The front bearing of a servo motor, 80 mm outside, must be clamped in its seat from the inside so that it locates the rotor. Taking the bearing's inner end face as datum, the surrounding boss ends 1.5 mm beyond it, and the bearing's outer ring reaches in to a radius of 34.2 mm. The shaft passes through, 47 mm across, and turns at 2000 rpm. Four M5 screws come through the boss on a 90 mm circle and end 7.5 mm beyond the datum. A 4 mm dowel on the same circle, midway between two of the screws, stands out to 5.5 mm, to guide blind fitting. Winding heads limit the outside to a radius of 59 mm. The rotor weighs 135 N, the motor may be mounted either way up, and the part reaches about 110 °C. 1500 a year are needed.

The clamp must press on the bearing's outer ring and on nothing else. A spigot 2 mm long does this, with a land from 35 mm radius out to the seat. Since the boss ends at 1.5 mm, the flange stays 0.5 mm off it, and the screws' whole force goes into the ring. Inside the land the face is cut back by 4 mm, clear of the turning inner ring and the seals.

The part is turned from C45. The screws reach only 5.5 mm into its 8 mm flange, and steel carries an M5 thread at that depth where aluminium would be doubtful.

The flange is 102 mm across, well inside the winding heads. The 49 mm bore leaves 1 mm all round the shaft. A 4.2 mm hole slips over the dowel, so the threads line up unseen. A film of oil guards against rust.

The part in CadQuery (millimetres):

```python
"""Bearing cap. z = 0 is the flange's face toward the boss, and z points away from the bearing, whose end face lies at z = -2."""

import math
import cadquery as cq

LEAD_IN = 0.5
DOWEL_D = 4
DOWEL_PLAY = 0.2
FRONT_BEARING = (40, 80, 18)
CAP_R, CAP_T, CAP_SPIGOT, CAP_BORE_R, CAP_LAND_R = 51, 8, 2, 24.5, 35
CAP_M = 5
CAP_SCREW_R = 45


def polar(r, angle):
    return r * math.cos(math.radians(angle)), r * math.sin(math.radians(angle))


def circle_of(r, count, start=0):
    return [polar(r, start + 360 * k / count) for k in range(count)]


CAP_SCREWS = circle_of(CAP_SCREW_R, 4, 45)
CAP_DOWEL = (0, CAP_SCREW_R)
FRONT_SEAT_R = FRONT_BEARING[1] / 2
CAP_OUTSIDE = [(FRONT_SEAT_R - 0.1 - LEAD_IN, -CAP_SPIGOT), (FRONT_SEAT_R - 0.1, LEAD_IN - CAP_SPIGOT), (FRONT_SEAT_R - 0.1, 0), (CAP_R - LEAD_IN, 0), (CAP_R, LEAD_IN), (CAP_R, CAP_T)]
CAP_INSIDE = [(CAP_LAND_R, -CAP_SPIGOT), (CAP_LAND_R, 2), (CAP_BORE_R + LEAD_IN, 2), (CAP_BORE_R, 2 + LEAD_IN), (CAP_BORE_R, CAP_T)]

result = (
    cq.Workplane("XZ")
    .polyline(CAP_OUTSIDE + CAP_INSIDE[::-1])
    .close()
    .revolve(360, (0, 0, 0), (0, 1, 0))
    .faces(">Z")
    .workplane(origin=(0, 0, CAP_T))
    .pushPoints(CAP_SCREWS)
    .hole(CAP_M)
    .pushPoints([CAP_DOWEL])
    .hole(DOWEL_D + DOWEL_PLAY)
)
```
